Spray tank for a crop drone, to hold 10 L of liquid; 500 a year.

Datum: the aircraft's centre line, at the level of the four pads that carry the tank. X is to the right and Y forward. M4 screws come up through the pads at (±112, ±56). The pads begin 104 mm from the centre in X, and cross plates 105 mm from it in Y. Legs pass at (±156, ±96), lean 21° inward going up, and have 26 mm sleeves round them.

A battery tray lies on top, with its underside at +70 mm, held by M4 screws at (±106, ±56). Tray and pack cover ±112 by ±80 mm, and the filler must be reached with the pack in place. The flanged threaded inserts for all eight screws are 2 mm thick in the flange and need a 6.5 mm hole, 9 mm deep.

Bought closures: a filler cap with 91 x 6 thread for an 80 mm mouth, and an outlet with 39 x 6 thread and a 25 mm hole, which hangs 19 mm below its seat. The ground is at -290 mm. The tank must drain fully, resist crop chemicals and take 3 g landings.

At 500 a year a closed, irregular tank suits rotomoulding: the mould is cheap, and there is no seam to leak. HDPE stands the chemicals. The wall is 3 mm, with outer edges rounded to 12 mm.

The room sets the shape. A broad upper part, 66 mm high, stands on the pads and narrows forward past the legs. A sump, 192 x 174 mm, hangs between pads and cross plates. Together they hold about 10.5 L. The sump's floor slopes by more than 20° to a spout in the middle, so the sump drains where it hangs. The floor around the sump and a narrow border round the spout are level and can hold a film, which has to be rinsed out. The spout's rim is at -228 mm and leaves over 40 mm under the outlet.

The filler neck stands 160 mm forward, clear of the battery. Both necks have their threads moulded on.

Pins in the mould form a closed boss for each of the eight inserts, 6.5 mm wide and 10.5 mm deep. Screws therefore never pierce the wall; only filler and spout do, and these are cut after moulding.

The part in build123d (millimetres):

```python
"""Tank. Here z = 0 is the ground, 290 mm below the level of the pads. Only filler and spout pierce its wall."""

import functools
from build123d import *

THREAD_PITCH = 8
TANK_WALL, TANK_EDGE, TANK_BLEND, TANK_TOP, TANK_LEDGE = 3, 12, 6, 358, 292
TANK_PLAN = ((88, -128), (132, -62), (132, 56), (54, 226))
TANK_REAR = ((-106, TANK_LEDGE), (-128, 327), (-80, TANK_TOP))
SUMP_HALF, SUMP_Z, SUMP_FLOOR, SUMP_FLAT = (96, 87), 112, 82, 26
NECK_Y, NECK_D, NECK_H, MOUTH_D = 160, 88, 24, 80
SPOUT_D = 36
SPOUT_H = 20
SPOUT_BLEND = 2
OUTLET_HOLE = 25
SPOUT_Z = SUMP_FLOOR - SPOUT_H
NECK_PITCH = 6
NECK_RIDGE = 1.5
NECK_THREAD_Z = -15
TANK_SCREWS = [(x, y) for x in (-112, 112) for y in (-56, 56)]
TRAY_SCREWS = [(x, y) for x in (-106, 106) for y in (-56, 56)]
KNURL_D = 7
KNURL_L = 9
KNURL_MELT = 0.5
WELL_D, WELL_L = KNURL_D - KNURL_MELT, KNURL_L + 1.5
ON_FLOOR = (Align.CENTER, Align.CENTER, Align.MIN)
HANGING = (Align.CENTER, Align.CENTER, Align.MAX)


def outline(points, plane=Plane.XY, radius=0):
    """A closed polygon on a plane, with its corners rounded if a radius is given."""
    with BuildSketch(plane) as sketch:
        with BuildLine():
            Polyline(*points, close=True)
        make_face()
        if radius:
            fillet(sketch.vertices(), radius)
    return sketch.sketch


def helix_ridge(section, turns, pitch=THREAD_PITCH):
    """A right-hand thread about Z, one solid a turn; section: (radius, height) where it crosses +X at z = 0."""
    path = Wire([Edge.make_helix(pitch, pitch, section[0][0])])
    one = Solid.sweep(outline(section, Plane.XZ).face(), path, is_frenet=True)
    return [Pos(Z=k * pitch) * one for k in turns]


def neck_thread(d, play, turns):
    """A thread of 6 mm pitch on a neck of the tank, below its rim, z = 0; with play, the cap's groove."""
    r, crest = d / 2 - 0.4, d / 2 + NECK_RIDGE + play
    section = [(r, -1.7 - play), (crest, -0.6 - play), (crest, 0.6 + play), (r, 1.7 + play)]
    return [Pos(Z=NECK_THREAD_Z) * Rot(Z=90) * turn for turn in helix_ridge(section, turns, NECK_PITCH)]


FILLER, SPOUT = Pos(0, NECK_Y, TANK_TOP + NECK_H), Pos(Z=SPOUT_Z) * Rot(X=180)
TANK_INSERTS = [Pos(x, y, TANK_LEDGE) * Rot(X=180) for x, y in TANK_SCREWS] + [Pos(x, y, TANK_TOP) for x, y in TRAY_SCREWS]


def insert_well(wall):
    """The mould's pin for an insert, under z = 0; with a wall, the closed boss that the melt builds up over it."""
    with BuildPart() as well:
        Cylinder(WELL_D / 2 + wall, WELL_L + wall, align=HANGING)
        fillet(well.edges().sort_by(Axis.Z)[0], wall + 1.5)
        if wall:
            with Locations((0, 0, -wall)):
                Cone(WELL_D / 2 + wall, WELL_D / 2 + wall + 0.5, 0.5, align=HANGING)
    return well.part


@functools.cache
def tank_form(wall):
    """The closed tank as a solid; with a wall, its room. A broad top rests on the legs' pads, a deep sump hangs between them."""
    def shrunk(points):
        return offset(outline(points), -TANK_EDGE, kind=Kind.INTERSECTION, mode=Mode.PRIVATE)

    plan = shrunk([*TANK_PLAN, *[(-x, y) for x, y in TANK_PLAN[::-1]]])
    side = shrunk([*TANK_REAR, (300, TANK_TOP), (300, TANK_LEDGE)])
    with BuildPart() as top:
        extrude(plan, 500, dir=(0, 0, 1))
        extrude(Plane.YZ * side, 200, both=True, mode=Mode.INTERSECT)
        offset(amount=TANK_EDGE - wall)
    with BuildPart() as sump:
        wide = [2 * (h - TANK_EDGE) for h in SUMP_HALF]
        for z, size in ((SUMP_FLOOR + TANK_EDGE, (2 * SUMP_FLAT,) * 2), (SUMP_Z + 5, wide)):
            with BuildSketch(Plane.XY.offset(z)):
                Rectangle(*size)
        loft(ruled=True)
        extrude(sump.faces().sort_by(Axis.Z)[-1], TANK_LEDGE + TANK_EDGE - SUMP_Z)
        offset(amount=TANK_EDGE - wall)
    with BuildPart() as form:
        add(top.part)
        add(sump.part)
        with Locations((0, NECK_Y, TANK_TOP - TANK_EDGE)):
            Cylinder(NECK_D / 2 - wall, NECK_H + TANK_EDGE - wall, align=ON_FLOOR)
        with Locations((0, 0, SPOUT_Z + wall)):
            Cylinder(SPOUT_D / 2 - wall, SPOUT_H + TANK_EDGE, align=ON_FLOOR)
        for z, blend, near in ((TANK_LEDGE + wall, TANK_BLEND, lambda b: max(-b.min.X, b.max.X) < SUMP_HALF[0] + 1 and max(-b.min.Y, b.max.Y) < SUMP_HALF[1] + 1),
                               (TANK_TOP - wall, TANK_BLEND, lambda b: abs(b.size.X - NECK_D + 2 * wall) < 0.1 and abs(b.size.Y - b.size.X) < 0.1),
                               (SUMP_FLOOR + wall, SPOUT_BLEND, lambda b: max(-b.min.X, b.max.X, -b.min.Y, b.max.Y) < SPOUT_D / 2 + 1)):
            fillet([e for e in form.edges() if abs((b := e.bounding_box()).min.Z - z) + b.size.Z < 0.01 and near(b)], blend + wall)
        if wall:
            fillet(form.edges().sort_by(Axis.Z)[0], SPOUT_BLEND)
        else:
            add([rim * turn for rim, d in ((FILLER, NECK_D), (SPOUT, SPOUT_D)) for turn in neck_thread(d, 0, range(2))])
        with Locations(*TANK_INSERTS):
            add(insert_well(wall), mode=Mode.SUBTRACT)
    return form.part


with BuildPart() as tank:
    add(tank_form(0))
    add(tank_form(TANK_WALL), mode=Mode.SUBTRACT)
    with Locations(FILLER):
        Hole(MOUTH_D / 2, 2 * TANK_WALL)
    with Locations(SPOUT):
        Hole(OUTLET_HOLE / 2, 2 * TANK_WALL)

result = tank.part
```
